A plate ties three rods of a guided cylinder together and carries the user's tooling. Datum: the centre of the tooling face.
- A piston rod, 12.92 across at its end, comes from behind at x 0; 20 mm guide rods come at x ±39. All end 8 mm behind the face.
- Bushes elsewhere fix the guide rods' pitch, and the plate must not force it.
- One M8 bolt (13.5 kN) and two M12 bolts (7.1 kN each) hold the rods. Their heads are 4 high and up to 20 across, and must lie below the face.
- Tooling: four M8 on 96 x 30, two 4 mm pins at x ±21.
- Load: 165 N sideways; stops put 1.7 kN through the middle rod.
- Room 125 x 52; 10,000 a year.

The M8 bolt settles the material. Its 13.5 kN presses the small rod's end, about 59 mm² after flats and chamfer, into the plate with 229 MPa. C45 bears that; common aluminium plate would be near its limit. Flat bar is sawn, milled and nickel plated.

The plate is 110 x 44 x 10. Counterbores 22 across and 4.5 deep sink the heads by 0.5, and rod seats 2 deep leave a 3.5 web to clamp.

The middle seat is 13 and locates the piston rod. The guide seats are 20.1, so those rods float until they are bolted and keep the bushes' pitch.

At a stop the tool screws bend the plate about its middle. Counting only the 22 mm of full thickness beside the counterbore, that is 850 × 48 / 367 = 111 MPa.

One pin hole is round and the other a short slot, which forgives pitch errors.

CAD program (FreeCAD, mm):

```python
"""End plate. The tooling face lies on z = 0, the rods come from below."""

import FreeCAD as App
import Part
from FreeCAD import Vector

GUIDE_PITCH = 78
GUIDE_X = (-GUIDE_PITCH / 2, GUIDE_PITCH / 2)
EDGE = 0.4
M8 = (8, 1.25, 6.8)
DOWEL_D, DOWEL_PITCH = 4, 42  # H7, for ISO 2338 pins
DOWEL_SLOT_L = 4.5  # one of the two locating holes is a short slot
DOWEL_X = (-DOWEL_PITCH / 2, DOWEL_PITCH / 2)
PLATE_W, PLATE_H, PLATE_T = 110, 44, 10
PLATE_PITCH = (96, 30)  # M8, for the user's tooling
HEAD_CBORE = 22
HEAD_CBORE_DEEP, ROD_SEAT_DEEP = 4.5, 2
GUIDE_SEAT_D = 20.1  # lets the guide rods take their pitch from the bushes before they are bolted tight
GUIDE_BOLT_HOLE, PLATE_BOLT_HOLE = 13, 8.4  # ISO 273 fine, which leaves the rod ends a wide seat
PLATE_HOLES = [(i * PLATE_PITCH[0] / 2, k * PLATE_PITCH[1] / 2) for i, k in ((-1, 1), (-1, -1), (1, -1), (1, 1))]
ROD_TIP_D = 13


def hole(x, y, d):
    return Part.makeCylinder(d / 2, PLATE_T, Vector(x, y, -PLATE_T))


def slot(x, length, d):
    r = d / 2
    c = (length - d) / 2
    a, b = Vector(x - c, -r, 0), Vector(x + c, -r, 0)
    e, f = Vector(x + c, r, 0), Vector(x - c, r, 0)
    wire = Part.Wire([
        Part.LineSegment(a, b).toShape(),
        Part.Arc(b, Vector(x + c + r, 0, 0), e).toShape(),
        Part.LineSegment(e, f).toShape(),
        Part.Arc(f, Vector(x - c - r, 0, 0), a).toShape(),
    ])
    return Part.Face(wire).extrude(Vector(0, 0, -PLATE_T))


rods = ((GUIDE_X[0], GUIDE_BOLT_HOLE, GUIDE_SEAT_D), (0, PLATE_BOLT_HOLE, ROD_TIP_D), (GUIDE_X[1], GUIDE_BOLT_HOLE, GUIDE_SEAT_D))

w, h = PLATE_W / 2, PLATE_H / 2
outline = [
    (-w + EDGE, -h), (w - EDGE, -h), (w, -h + EDGE), (w, h - EDGE),
    (w - EDGE, h), (-w + EDGE, h), (-w, h - EDGE), (-w, -h + EDGE),
]
points = [Vector(x, y, 0) for x, y in outline]
plate = Part.Face(Part.makePolygon(points + points[:1])).extrude(Vector(0, 0, -PLATE_T))

for x, bolt_hole, seat in rods:
    plate = plate.cut(hole(x, 0, bolt_hole))
    plate = plate.cut(Part.makeCylinder(HEAD_CBORE / 2, HEAD_CBORE_DEEP, Vector(x, 0, -HEAD_CBORE_DEEP)))
    plate = plate.cut(Part.makeCylinder(seat / 2, ROD_SEAT_DEEP, Vector(x, 0, -PLATE_T)))
for x, y in PLATE_HOLES:
    plate = plate.cut(hole(x, y, M8[0]))
plate = plate.cut(hole(DOWEL_X[1], 0, DOWEL_D))
plate = plate.cut(slot(DOWEL_X[0], DOWEL_SLOT_L, DOWEL_D))
plate = plate.removeSplitter()

rims = [e for e in plate.Edges if min(abs(e.CenterOfMass.z), abs(e.CenterOfMass.z + PLATE_T)) < 1e-4]
result = plate.makeChamfer(EDGE, rims)
Part.show(result)
```
